- Closes one end of a linear axis, takes the belt's pull and stops the carriage.
- Datum: middle of the rail's top edge at its end; x across, y inward along the rail, z up.
- Rail: 60 x 60, with M5 threads in its end at (x ±16, z -13.5) and (±11, -55).
- Belt anchor, lying on the rail from y 1: 58 wide and up to z 11 as far as y 16, with lugs at x ±22 to ±29 up to z 16; from there on 30.4 wide. It must move 4 mm inward.
- The anchor is drawn outward by M4 screws into its nuts at x ±25.5, z 12.5, and locked from above by M5 screws at x ±16, y 12.
- Two bumpers at x ±21, z 13.7. Each has a root 10.8 wide, from z 1.2 to 14, held by an M4 screw at z 5.5.
- Loads: belt 840 N; bumpers about 3.5 kN together.
- Workshop dust and knocks. 400 needed yearly.

The anchor needs a stepped room under a hood, with little space round it. Investment casting in A356 forms that room without draft, with side walls of 1.5 mm. Seats and holes are then milled.

The end plate is 15 mm thick and the hood 30 mm long. The belt's pull presses the plate against the rail. A bumper hit pulls it away: about the lower edge, 3,500 x 73.7 / 46.5 = 5.5 kN, or 2.8 kN on each upper M5 screw.

The lock screws stand in stepped slots with 5.5 mm between end centres, so they follow the anchor's travel. The hood's roof runs level through its mouth to let the anchor pass.

Each bumper's root and screw head lie in a recess 3.8 mm deep, so the carriage meets only the pad. Behind it 5.2 mm of metal carries the M4 thread. Two 3.3 mm holes through the plate let a pin push the anchor inward.

The model, in FreeCAD:

```python
"""End block."""

import FreeCAD as App
import Part
from FreeCAD import Vector

PITCH = {3: 0.5, 4: 0.7, 5: 0.8, 6: 1.0}
CLEARANCE = {3: 3.4, 4: 4.5, 5: 5.5, 6: 6.6}
BUTTON_HEAD = {4: (7.6, 2.2, 2.5)}  # ISO 7380: diameter, height, key
SQUARE_NUT = 7
LABEL_L, LABEL_W, LABEL_DEPTH = 27, 9, 0.8  # plain recess for the maker's badge
RAIL_H = 60
END_SCREWS = ((16, -13.5), (11, -55))  # screw ports, mirrored
END_W, END_T, END_TOP, HOOD_L, HOOD_GAP = 62, 15, 18, 30, 0.3
HOOD_ROOM_L, HOOD_ROOF_Z, CAST_GAP, CAST_R, SEAT_STOCK = 21, 11, 0.5, 0.8, 0.5
END_SCREW_BORE, END_SCREW_SINK = 9.5, 5
TENSION_X, TENSION_Z, NOTCH_R, NOTCH_DEPTH = 25.5, 12.5, 4, 5
LOCK_X = 16
LOCK_SEAT_Z = 13.5
LOCK_SLOT_W = 9
LOCK_SLOT_Y = (11, 16.5)
END_LABEL_Z = -34
PUSH_HOLE_X, PUSH_HOLE_Z = 22.3, 5.5
BUMPER_X = 21
BUMPER_SCREW_Z = 5.5
TAB_W = 10.8
TAB_T = 1.5
TAB_Z = (1.2, 14)
TAB_R = 2.2
TAB_PLAY = 0.1
TAB_SINK = TAB_T + BUTTON_HEAD[4][1] + 0.1  # tab and screw head lie under the hood's face
SLIDER_Y = 1
SLIDER_W = 30.4
WING_W, LUG_TOP_Z = 2 * TENSION_X + SQUARE_NUT, TENSION_Z + SQUARE_NUT / 2
SIDES = (-1, 1)


def mirrored(points):
    return [(side * x, y) for x, y in points for side in SIDES]


def symmetric(*half):
    return [*half, *[(-x, z) for x, z in reversed(half)]]


def prism(points, direction):
    """A closed polygon, extruded."""
    return Part.Face(Part.makePolygon([*points, points[0]])).extrude(direction)


def bore(x, z, diameter, start, end):
    """A cylinder along the rail, from y = start to y = end."""
    return Part.makeCylinder(diameter / 2, end - start, Vector(x, start, z), Vector(0, 1, 0))


def rounded_block(x, z, width, height, radius, start, end):
    """A block centred on x and z, with its edges along the rail rounded."""
    box = Part.makeBox(width, end - start, height, Vector(x - width / 2, start, z - height / 2))
    return box.makeFillet(radius, [e for e in box.Edges if e.BoundBox.YLength > (end - start) / 2])


def slot(start, end, width, depth):
    """A slot between two arc centres, extruded by the vector depth."""
    along = (end - start).normalize() * (width / 2)
    side = depth.cross(end - start).normalize() * (width / 2)
    wire = Part.Wire([
        Part.LineSegment(start + side, end + side).toShape(),
        Part.Arc(end + side, end + along, end - side).toShape(),
        Part.LineSegment(end - side, start - side).toShape(),
        Part.Arc(start - side, start - along, start + side).toShape(),
    ])
    return Part.Face(wire).extrude(depth)


def end_block_casting():
    profile = [(-END_T, -RAIL_H), (0, -RAIL_H), (0, HOOD_GAP), (HOOD_L, HOOD_GAP), (HOOD_L, END_TOP), (-END_T, END_TOP)]
    casting = prism([Vector(-END_W / 2, y, z) for y, z in profile], Vector(END_W, 0, 0))
    # mouth toward the carriage; the roof runs level into it, so that the slider's bridge passes
    mouth = rounded_block(0, 0, SLIDER_W + 2 * CAST_GAP, 2 * HOOD_ROOF_Z, CAST_GAP, HOOD_L / 2, HOOD_L)
    casting = casting.cut(mouth).removeSplitter()
    # for the belt slider and its lugs
    wall, lug = WING_W / 2 + CAST_GAP, WING_W / 2 - SQUARE_NUT - CAST_GAP
    profile = symmetric((wall, -END_TOP), (wall, LUG_TOP_Z + CAST_GAP), (lug, LUG_TOP_Z + CAST_GAP), (lug, HOOD_ROOF_Z))
    room = prism([Vector(x, SEAT_STOCK, z) for x, z in profile], Vector(0, HOOD_ROOM_L - SEAT_STOCK, 0))
    room = room.makeFillet(CAST_R, room.Edges)
    return casting.cut(room).removeSplitter()


(upper_x, upper_z), (lower_x, lower_z) = END_SCREWS
block = end_block_casting()

# counterbores; the lower pair runs out at the edge
cuts = []
for side in SIDES:
    cuts.append(bore(side * upper_x, upper_z, END_SCREW_BORE, -END_T, -END_T + END_SCREW_SINK))
    cuts.append(slot(
        Vector(side * lower_x, -END_T, -RAIL_H - END_SCREW_BORE),
        Vector(side * lower_x, -END_T, lower_z),
        END_SCREW_BORE,
        Vector(0, END_SCREW_SINK, 0),
    ))
block = block.cut(cuts).removeSplitter()

# corner seats of the tension screws
block = block.cut([
    rounded_block(x, z, 4 * NOTCH_R, 4 * NOTCH_R, NOTCH_R / 2, -END_T, -END_T + NOTCH_DEPTH)
    for x, z in mirrored([(TENSION_X + NOTCH_R, TENSION_Z + NOTCH_R)])
]).removeSplitter()

cuts = [bore(x, z, CLEARANCE[5], -END_T, SLIDER_Y) for x, z in mirrored(END_SCREWS)]
cuts += [bore(x, z, CLEARANCE[4], -END_T, SLIDER_Y) for x, z in mirrored([(TENSION_X, TENSION_Z)])]
cuts += [bore(x, z, 4 - PITCH[4], -END_T, SLIDER_Y) for x, z in mirrored([(PUSH_HOLE_X, PUSH_HOLE_Z)])]
block = block.cut(cuts).removeSplitter()

label_x = (LABEL_L - LABEL_W) / 2
block = block.cut(slot(
    Vector(-label_x, -END_T, END_LABEL_Z),
    Vector(label_x, -END_T, END_LABEL_Z),
    LABEL_W,
    Vector(0, LABEL_DEPTH, 0),
)).removeSplitter()

for floor, width in ((LOCK_SEAT_Z, LOCK_SLOT_W), (HOOD_ROOF_Z, CLEARANCE[5])):  # stepped slots of the lock screws
    block = block.cut([
        slot(
            Vector(side * LOCK_X, LOCK_SLOT_Y[0], floor),
            Vector(side * LOCK_X, LOCK_SLOT_Y[1], floor),
            width,
            Vector(0, 0, END_TOP),
        )
        for side in SIDES
    ]).removeSplitter()

# recesses for the bumpers' tabs and screws
TAB_RECESS = (TAB_W + 2 * TAB_PLAY, 2 * (TAB_Z[1] + TAB_PLAY), TAB_R)
block = block.cut([
    rounded_block(side * BUMPER_X, 0, *TAB_RECESS, HOOD_L - TAB_SINK, HOOD_L) for side in SIDES
]).removeSplitter()
block = block.cut([
    bore(side * BUMPER_X, BUMPER_SCREW_Z, 4, HOOD_ROOM_L, HOOD_L) for side in SIDES
]).removeSplitter()

result = block
Part.show(result)
```
